Design the seat under one side of the column that carries the coil. The column is bolted to a welded tube base, and must stand square on it.

Sizes are from the column's centre line and from the front edge of its foot. The foot is 765 x 545 mm and 20 mm thick, with openings out to 230 mm from the centre. The column's side wall stands at 283 to 293. Two M16 x 40 screws with 3 mm washers come down at 345, 205 and 340 mm behind the front edge; a 12 x 40 dowel stands midway, half of it in your part. Below, one tube runs front to back under the foot's outer edge, and two cross it at 105 to 175 and 475 to 545. The screws must not touch the tubes.

A 3,000 kg coil hangs 335 mm in front of the foot. The base is stress-relieved before machining. Quantity: 120 a year.

The coil tries to tip the column forward with 29.4 kN x 0.335 m = 9.85 kN m. Four screws hold it, two on each side, and each rear one takes 9.85 x 0.340 / (2 x (0.205² + 0.340²)) = 10.6 kN.

A flame-cut plate of S355 is welded across the tubes. After stress relief it is milled level, tapped and reamed, so the column's seat doesn't inherit the distortion of the frame.

It is 145 mm wide and as long as the foot, 545 mm. Its inner edge lies 45.5 mm inside the column's wall, so the wall presses on solid plate, which passes the load to both cross tubes. It also stays clear of the openings in the foot.

At 20 mm thick it holds 40 - 3 - 20 = 17 mm of each screw and leaves 3 mm to the tube. The thread then sees 10,600 / (π x 16 x 17) = 12 MPa from the coil. The lead of an M16 tap needs 4 to 6 mm, more than those 3, so the tap drill must run on through the tube's wall below. The reamed hole between the screws brings the column back to the same place.

The model, in build123d:

```python
"""Column pad.

x = 0 is the column's centre line, y = 0 the dowel, 272.5 behind the front edge of the foot, and z = 0 the top of the tubes.
The sizes named _Y count from the middle of the coil, 335 in front of that edge.
"""

from build123d import *

OUTRIGGER_L, OUTRIGGER_Y = 765, 880
COLUMN_PAD_T = 20
COLUMN_FOOT_Y = 335
COLUMN_BOLT_X, COLUMN_BOLT_Y, COLUMN_DOWEL_Y = 345, (540, 675), 607.5
CUT = Mode.SUBTRACT


def span(size):
    return tuple(sorted(size)) if isinstance(size, tuple) else (-size / 2, size / 2)


def across(axis, size):
    """The sketch plane at the start of a span, for Y at its end, and the span's length."""
    low, high = span(size)
    return {"X": Plane.YZ.offset(low), "Y": Plane.XZ.offset(-high), "Z": Plane.XY.offset(low)}[axis], high - low


def block(x, y, z, mode=Mode.ADD):
    spans = [span(size) for size in (x, y, z)]
    with Locations(tuple((low + high) / 2 for low, high in spans)):
        Box(*(high - low for low, high in spans), mode=mode)


def boss(d, size, at=((0, 0),), axis="Z", mode=Mode.ADD):
    plane, length = across(axis, size)
    with Locations(*[plane.location * Pos(u, v, length / 2) for u, v in at]):
        Cylinder(d / 2, length, mode=mode)


def drill(d, size, at=((0, 0),), axis="Z"):
    boss(d, size, at, axis, CUT)


with BuildPart() as p:
    block((OUTRIGGER_L / 2 - 145, OUTRIGGER_L / 2), OUTRIGGER_Y - COLUMN_FOOT_Y, (0, COLUMN_PAD_T))
    drill(16, (0, COLUMN_PAD_T), [(COLUMN_BOLT_X, y - COLUMN_DOWEL_Y) for y in COLUMN_BOLT_Y])
    drill(12, (0, COLUMN_PAD_T), [(COLUMN_BOLT_X, 0)])

result = p.part
```
